This tyre gives a light two-wheel-drive robot its grip on school floors, tables and printed mats.

Measured from the wheel's middle plane:
- Rim 37.2 mm in diameter and 9 mm wide, with a rib at the middle, 2.4 wide and 0.9 high.
- Outside diameter 43 mm, which sets the robot's ride height and speed.
- A circuit board's edge stands 5.7 mm inboard of the middle plane and must not be touched.
- It carries about 1.5 N when running, and 33 N for a moment when someone leans on the robot.
- The motor can stall at 0.033 N m in either direction; the tyre must not creep round the rim.
- Fitted by hand, without glue, and replaceable.
- Yearly need: 60,000.

Without glue, the tyre has to grip the rim by its own stretch. I mould the bore at 36.4 mm for the 37.2 mm rim, a stretch of 2.2 %. With a modulus of about 2 MPa and a section of 23 mm², the hoop pulls with 1.0 N and presses on the rim with 2π x 1.0 = 6.3 N in all. At a friction of 0.5 that holds 3.1 N, and stall torque asks for 33/18.6 = 1.8 N. A groove inside fits over the rim's rib and stops the tyre from walking off sideways.

Natural rubber grips smooth floors and stretches over the rib without damage. The width is 9 mm, as the rim's, which leaves 1.2 mm to the board.

The tread has two rows of 32 slanted grooves, half a pitch apart, with a groove between the rows. All are 0.6 mm deep. I mould the tread at 42.3 mm, which grows to the brief's 43 mm on the rim. Moulded at 43 mm, it would grow to about 43.7 mm: the robot would ride 0.3 mm higher and run 1.6 % faster. The mould parts in the centre groove, where flash never touches the floor.

The part in CadQuery (millimetres):

```python
"""Tyre."""

from math import cos, radians
import cadquery as cq

SIDES = (1, -1)  # the tread's row on the +z side of the middle plane, then the one on the -z side
TYRE_D, TYRE_W, TYRE_SHOULDER = 42.3, 9, 0.9  # as moulded: the tread grows to 43 on the rim
TREAD_COUNT, TREAD_SLANT, GROOVE_W, GROOVE_DEPTH = 32, 24, 0.6, 0.6
TYRE_BORE = 36.4  # it is stretched onto the rim
RIM_D = 37.2
BEAD_W, BEAD_H = 2.4, 0.9  # rib that keeps the tyre on

half, floor = TYRE_W / 2, TYRE_D / 2 - GROOVE_DEPTH
side = [
    (TYRE_BORE / 2 + BEAD_H, BEAD_W / 2 - 0.3),
    (TYRE_BORE / 2, BEAD_W / 2),
    (TYRE_BORE / 2, half - 0.6),
    (RIM_D / 2, half),
    (TYRE_D / 2, half),
    (TYRE_D / 2, GROOVE_W / 2),
    (floor, GROOVE_W / 2),
]
tyre = (
    cq.Workplane("XZ")
    .polyline(side + [(r, -z) for r, z in reversed(side)])
    .close()
    .revolve(360, (0, 0), (0, 1))
    .faces("<Z or >Z")
    .edges(cq.selectors.RadiusNthSelector(-1))
    .fillet(TYRE_SHOULDER)
)

for s, stagger in zip(SIDES, (0, 180 / TREAD_COUNT)):  # two rows of slanted grooves, half a pitch apart
    groove = (
        cq.Workplane("XY")
        .box(2 * GROOVE_DEPTH, GROOVE_W, half / cos(radians(TREAD_SLANT)), centered=(False, True, True))
        .rotate((0, 0, 0), (1, 0, 0), s * TREAD_SLANT)
        .translate((0, 0, s * half / 2))
        .val()
    )
    grooves = (
        cq.Workplane("XY")
        .polarArray(floor, stagger, 360, TREAD_COUNT)
        .eachpoint(lambda loc: groove.moved(loc))
    )
    tyre = tyre.cut(grooves)

result = tyre
```
